Between a motor housing's flat top and the 39.5 mm square foot (4.5 mm corners) of its connector pedestal, water must be kept out to IP67, while three 2.2 mm leads at 380 V pass down through a sharp-edged opening in the housing wall, which is round inside: 5 mm thick at the opening's middle and 5.6 mm at its ends. With the foot's centre as datum and y toward the motor's flange, the opening is 17 x 12.5 mm with 3 mm corners, centred at y = -6.75; four 6 mm metal lands at (±13, ±6.5) hold foot and housing 1.2 mm apart, and an earth lug of 8 mm diameter, on a serrated washer of the same size that bites into the housing, lies at (3.75, 10), reached through the pedestal's 16.5 mm wide window. The housing ends at y = -19.5, 0.25 mm short of the foot's edge; the rear shield, pushed on after the pedestal is screwed down, carries the flat top on from there. The joint is made once, by hand, on 30,000 motors a year.

Sealing and guarding the leads both fall at this joint, so one moulded nitrile piece does both; a flat die-cut sheet could not line the opening.

The seal is a rim 3 mm wide and 1.5 mm thick along the foot's edge, but set in at the rear. The lands close it to 1.2 mm, a squeeze of a fifth, however hard the screws are pulled. Inside the rim the web is only 1 mm thick, so it takes none of the clamping force.

Along the foot's edge, the rim's rear side would hang 0.25 mm over the housing's end. Squeezed, it would spread by nearly 0.4 mm more, and the rear shield could nip it in the joint. So that side is set in by 1.25 mm, to lie between y = -18.5 and y = -15.5, and the web ends with it. Squeezed, the rim stops 0.6 mm short of the housing's end, more than the moulding varies.

A spout with a 1 mm wall fills the opening and reaches 6.7 mm below the gasket's middle plane, past the inner edge of the wall by 1.1 mm in the middle and by 0.5 mm at the ends, so that the leads touch rubber all the way. A spout of 6.3 mm would pass the ends by only 0.1 mm, less than a rubber moulding varies, and the sharp edge might lie bare there. At 6.7 mm the spout still clears the connection board below by 0.4 mm. Its bore starts at 15 x 10.5 mm, room for three leads side by side, and it tapers by 1° to enter easily.

Four 6.4 mm holes let the lands through to bare metal. A cut-out of 16.5 x 10 mm, centred at y = 10, leaves the earth lug on the housing. The mould parts in the middle plane.

The model, in CadQuery:

```python
"""Pedestal gasket. A sealing rim round a thinner web, whose spout lines the lead outlet; origin in its middle plane."""

import cadquery as cq

Z_POWER = 100
PEDESTAL_W = 39.5
PEDESTAL_R = 4.5
FOOT_GASKET_T = 1.5
GASKET_WEB = 1
GASKET_LAND = 3
REAR_INSET = 1.25  # keeps the squeezed rim out of the joint between housing and rear shield
GASKET_L = PEDESTAL_W - REAR_INSET
SPOUT_L = 6.7  # past the wall's inner edge, at the opening's ends too
FOOT_LAND_D = 6
FOOT_SCREW_X = 13
FOOT_SCREW_Y = 6.5
WINDOW_W = 16.5
WINDOW_R = 2
Z_LEADS = 106.75
OUTLET_W = 12.5
OUTLET_L = 17
OUTLET_R = 3
Z_EARTH = 90
FEET = [(sx * FOOT_SCREW_X, sy * FOOT_SCREW_Y) for sx, sy in ((1, 1), (-1, 1), (-1, -1), (1, -1))]


def rounded_plate(width, length, thickness, radius, y):
    """A plate with rounded corners, centred on the middle plane at the given y."""
    return cq.Workplane("XY", origin=(0, y, 0)).box(width, length, thickness).edges("|Z").fillet(radius)


def spout(inset):
    """The gasket's spout as a solid, or, set in by its wall, its bore."""
    outline = (
        cq.Sketch()
        .rect(OUTLET_L - 2 * inset, OUTLET_W - 2 * inset)
        .vertices()
        .fillet(OUTLET_R - inset)
    )
    top = cq.Plane(origin=(0, Z_POWER - Z_LEADS, GASKET_WEB / 2), xDir=(1, 0, 0), normal=(0, 0, -1))
    return cq.Workplane(top).placeSketch(outline).extrude(SPOUT_L + GASKET_WEB / 2, taper=1)


rim = rounded_plate(PEDESTAL_W, GASKET_L, FOOT_GASKET_T, PEDESTAL_R, REAR_INSET / 2).cut(
    rounded_plate(
        PEDESTAL_W - 2 * GASKET_LAND,
        GASKET_L - 2 * GASKET_LAND,
        FOOT_GASKET_T,
        PEDESTAL_R - GASKET_LAND,
        REAR_INSET / 2,
    )
)
web = rounded_plate(PEDESTAL_W, GASKET_L, GASKET_WEB, PEDESTAL_R, REAR_INSET / 2).cut(
    rounded_plate(WINDOW_W, 10, GASKET_WEB, WINDOW_R, Z_POWER - Z_EARTH)
)

result = (
    rim.union(web)
    .union(spout(0))
    .cut(spout(GASKET_WEB))
    .copyWorkplane(cq.Workplane("XY"))
    .pushPoints(FEET)
    .circle(FOOT_LAND_D / 2 + 0.2)
    .cutThruAll()
)
```
